A lift-out frame closes a pool robot's tray and carries mesh and a 5 mm sponge, through which 77 L/min of chlorinated water rises; 50,000 a year. From the tray's centre and the top of its lip, 1.4 mm wide round an oval of 240 x 321 mm, it must clear a housing of 149 x 137 mm with 19 mm corner radii down to 7 mm, 131 x 119 mm with 10 mm radii down to 21.5 mm and, at its ribs, 120 x 110 mm down to 26 mm, a 26 mm steering tower 131 mm toward the nose on a roof 14 mm down, and wheel wells of 38 x 47 mm with 16 mm corner radii, 80 mm to each side and 80 mm toward the tail, 22 mm down. A service shaft of 28.6 x 69.7 mm, centred 44.5 mm to one side and 16.2 mm toward the nose, ends 30.7 mm down and must continue to a foam ring 25.5 mm down, and trapped water must drain when the robot is lifted out.

The housing takes the middle, so the frame becomes a basin with a filter field round it. The basin's mouth, 153 x 141 mm, leaves 2 mm round the housing, and its floor lies 1.5 mm below it. Large corners keep it off the wheel wells. Eight slots in the floor drain it. They also open a way past the filter, so a piece of mesh, 28 x 23 mm, is glued over each group of four.

Round the service opening a collar stands 3 mm above the floor and presses 1 mm into the foam ring. A sleeve round the steering tower reaches down to the roof there and keeps the dirt below.

The filter field is a horseshoe of open windows with 3 mm bars under the mesh. A fence 2.8 mm high holds the sponge's inner edge. A thin flange rests on the tray's lip, and two upright fins serve as grips.

It is moulded in ASA with 3 mm walls, 2.4 mm at the collar and 1.8 mm at the sleeve. Its tall walls have draft, so this deep piece comes out in a straight pull without slides.

The model, in CadQuery:

```python
"""Filter frame. The origin lies on the pool floor under the tray's centre, z up: the top of the tray's lip is z = 64.5, and the nose is toward -y."""

import math
import cadquery as cq

SIDES = (1, -1)
DRAFT = 0.7
INSIDE_R, OUTSIDE_R = 0.5, 1.5  # the radii of a corner between moulded walls, in walls
RIM_PLAN = (124.5, 165, 127, 24, 1400)
TRAY_Z = 11
TRAY_WALL = 3.5
LIP_Z, LIP_OUT, LIP_IN = 64.5, 2.8, 4.3
WELL_Z = 47
DRAIN_SLOTS = (-7.8, -2.6, 2.6, 7.8)
DRAIN_SLOT_W = 3.8
DRAIN_SLOT_L = 16
SERVICE_X = 44.5
SERVICE_FRONT_Y = -51
SERVICE_W = 28.6
SERVICE_R = 3
PIVOT_Y = -131
VANE_AT = (SERVICE_X, 8, 27.5)
VANE_T = 2
VANE_SWING = 30
FRAME_Z, FRAME_T, FRAME_RIM_Z = 59.8, 3, 66.2
SLEEVE_D, SLEEVE_CORNER, FRAME_RIBS = 42, 7, (((52, 148), (43, 112)), ((92, 116), (76, 88)))
BAR_XS, BAR_YS = (-70, -35, 0, 35, 70), (-30, 0, 30, 60, 116)  # the bars under the screen
BASIN_ROWS = ((37, (68, 60, 22)), (55, (76.5, 70.5, 22)), (64, (76.8, 70.8, 22)))
BASIN_DRAINS = ((-25, -22), (-25, 22))
UPSTAND_Z = 40
UPSTAND_T = 2.4
GRIP_Y, GRIP_L, GRIP_T, GRIP_Z = 78, 12, 2.4, 75.5  # two fins to lift the filter by
SCREEN_INSET = 7.2
SCREEN_HOLE = (82, 86, 22)
SCREEN_FRONT_Y = -66


def tan(degrees):
    return math.tan(math.radians(degrees))


def oval(plan, z, inset=0):
    """A level outline of eight tangent arcs."""
    half_x, half_y, end, corner, side = (size - inset for size in plan)
    end_at, side_at = cq.Vector(0, half_y - end), cq.Vector(half_x - side, 0)
    span = side_at - end_at
    along = ((end - corner) ** 2 - (side - corner) ** 2 + span.Length**2) / (2 * span.Length)
    way = span.normalized()
    across = math.sqrt((end - corner) ** 2 - along**2) * (1 if way.x - way.y > 0 else -1)
    centre = end_at + way * along + cq.Vector(-way.y, way.x) * across
    to_end, to_side = (centre - end_at).normalized(), (centre - side_at).normalized()
    a, b, c = (centre + v * corner for v in (to_side, (to_side + to_end).normalized(), to_end))
    return (
        cq.Workplane(origin=(0, 0, z))
        .moveTo(a.x, -a.y)
        .threePointArc((half_x, 0), (a.x, a.y))
        .threePointArc((b.x, b.y), (c.x, c.y))
        .threePointArc((0, half_y), (-c.x, c.y))
        .threePointArc((-b.x, b.y), (-a.x, a.y))
        .threePointArc((-half_x, 0), (-a.x, -a.y))
        .threePointArc((-b.x, -b.y), (-c.x, -c.y))
        .threePointArc((0, -half_y), (c.x, -c.y))
        .threePointArc((b.x, -b.y), (a.x, -a.y))
        .close()
        .val()
    )


def rounded(plan, z, inset=0, at=(0, 0)):
    """A level rectangle from its half sizes and corner radius."""
    half_x, half_y, radius = (size - inset for size in plan)
    wire = cq.Workplane(origin=(at[0], at[1], z)).rect(2 * half_x, 2 * half_y).val()
    return wire.fillet2D(radius, wire.Vertices()) if plan[2] else wire


def skin(*wires):
    return cq.Workplane(obj=cq.Solid.makeLoft(list(wires), True))


def prism(wire, height):
    return cq.Workplane(obj=wire).toPending().extrude(height)


def block(x, y, wide, long, root, tip, radius=0, draft=DRAFT, turn=0):
    """A rib, pad or pocket that has its size at the height root and narrows toward tip."""
    plan = (wide / 2, long / 2, radius)
    shape = skin(rounded(plan, root), rounded(plan, tip, abs(tip - root) * tan(draft)))
    return shape.rotate((0, 0, 0), (0, 0, 1), turn).translate((x, y, 0))


def rib(a, b, thick, root, tip):
    run = cq.Vector(*b) - cq.Vector(*a)
    return block((a[0] + b[0]) / 2, (a[1] + b[1]) / 2, run.Length, thick, root, tip, turn=math.degrees(math.atan2(run.y, run.x)))


VANE_GAP = (VANE_AT[2] - TRAY_Z) * tan(VANE_SWING) + VANE_T / 2 / math.cos(math.radians(VANE_SWING))  # from the pivot of a vane that hangs in the service shaft to the shaft's back wall, which stops it


def service_plan(z, grow):
    """The service shaft's section at a height."""
    back = VANE_AT[1] + VANE_GAP
    plan = (SERVICE_W / 2, (back - SERVICE_FRONT_Y) / 2, SERVICE_R)
    return rounded(plan, z, -grow, at=(SERVICE_X, (SERVICE_FRONT_Y + back) / 2))


def service(grow, root, tip):
    return skin(service_plan(root, grow), service_plan(tip, grow - (tip - root) * tan(DRAFT)))


FRAME_TOP = FRAME_Z + FRAME_T


def filter_field(inset, z, height):
    """The horseshoe of screen round the basin."""
    front = cq.Workplane(origin=(0, SCREEN_FRONT_Y + inset - 60, z)).rect(300, 120).extrude(height)
    return (
        prism(oval(RIM_PLAN, z, SCREEN_INSET + inset), height)
        .cut(prism(rounded(SCREEN_HOLE, z, -inset), height))
        .cut(front)
    )


def basin(depth):
    (low, floor), (knee, waist), (top, mouth) = BASIN_ROWS
    return skin(
        rounded(floor, low - depth, -0.6 * depth),
        rounded(waist, knee - 0.2 * depth, -depth),
        rounded(mouth, top if not depth else FRAME_Z + 1, -depth),
    )


def sleeve(grow, low, high):
    """Round behind the steering tower and square toward the nose."""

    def section(z):
        r = SLEEVE_D / 2 + grow - (FRAME_TOP - z) * tan(6.5)
        corner = SLEEVE_CORNER + r - SLEEVE_D / 2
        return (
            cq.Workplane(origin=(0, PIVOT_Y, z))
            .moveTo(r, 0)
            .threePointArc((0, r), (-r, 0))
            .lineTo(-r, corner - r)
            .tangentArcPoint((corner, -corner))
            .lineTo(r - corner, -r)
            .tangentArcPoint((corner, corner))
            .close()
            .val()
        )

    return skin(section(WELL_Z + TRAY_WALL + low), section(high))


def make_filter_frame():
    skirt, floor = LIP_IN + 0.3, BASIN_ROWS[0][0]
    bars = cq.Workplane(origin=(0, 0, FRAME_Z))
    windows = (
        filter_field(4.5, FRAME_Z, FRAME_T)
        .cut(bars.pushPoints([(0, y) for y in BAR_YS]).rect(300, 3).extrude(FRAME_T))
        .cut(cq.Workplane(origin=(0, 0, FRAME_Z)).pushPoints([(x, 130) for x in BAR_XS]).rect(3, 100).extrude(FRAME_T))
    )
    fence = (
        filter_field(-1.3, FRAME_TOP, 2.8)
        .cut(filter_field(0.2, FRAME_TOP, 2.8))
        .intersect(prism(oval(RIM_PLAN, FRAME_TOP, SCREEN_INSET + 3), 2.8))
    )
    frame = (
        skin(oval(RIM_PLAN, FRAME_Z, skirt + 0.3), oval(RIM_PLAN, LIP_Z, skirt))
        .union(prism(oval(RIM_PLAN, LIP_Z, LIP_OUT + 0.2), FRAME_RIM_Z - LIP_Z))
        .cut(skin(oval(RIM_PLAN, FRAME_TOP, SCREEN_INSET + 0.2), oval(RIM_PLAN, FRAME_RIM_Z, SCREEN_INSET)))
        .union(basin(FRAME_T).edges("<Z").fillet(OUTSIDE_R * FRAME_T))
        .union(sleeve(1.8, 0, FRAME_Z + 1))
    )
    # The edges round all that stands on the underside
    underside = frame.faces("|Z").filter(lambda f: abs(f.Center().z - FRAME_Z) < 0.01).val()
    roots = [edge for wire in underside.innerWires() for edge in wire.Edges()]
    frame = (
        frame.newObject(roots)
        .fillet(INSIDE_R * FRAME_T)
        .cut(basin(0).edges("<Z").fillet(INSIDE_R * FRAME_T))
        .cut(sleeve(0, -1, FRAME_TOP + 1))
        .cut(windows)
        .union(fence)
    )
    # The basin's two drains, its collar round the service shaft, and the grips
    drains = (
        cq.Workplane(origin=(0, 0, floor - FRAME_T))
        .pushPoints([(at_x + x, at_y) for at_x, at_y in BASIN_DRAINS for x in DRAIN_SLOTS])
        .rect(DRAIN_SLOT_W, DRAIN_SLOT_L)
        .extrude(FRAME_T)
    )
    frame = (
        frame.cut(drains)
        .union(service(UPSTAND_T - 0.3, floor - 1, UPSTAND_Z))
        .cut(service(-0.3, floor - FRAME_T, UPSTAND_Z))
    )
    for s in SIDES:
        frame = frame.union(block(0, s * GRIP_Y, GRIP_T, GRIP_L, FRAME_TOP - 1, GRIP_Z, 1))
    # Ribs that stiffen the plain nose
    for a, b in FRAME_RIBS:
        for s in SIDES:
            frame = frame.union(rib((s * a[0], -a[1]), (s * b[0], -b[1]), 1.6, FRAME_TOP - 1, FRAME_TOP + 2.5))
    return frame


result = make_filter_frame()
```
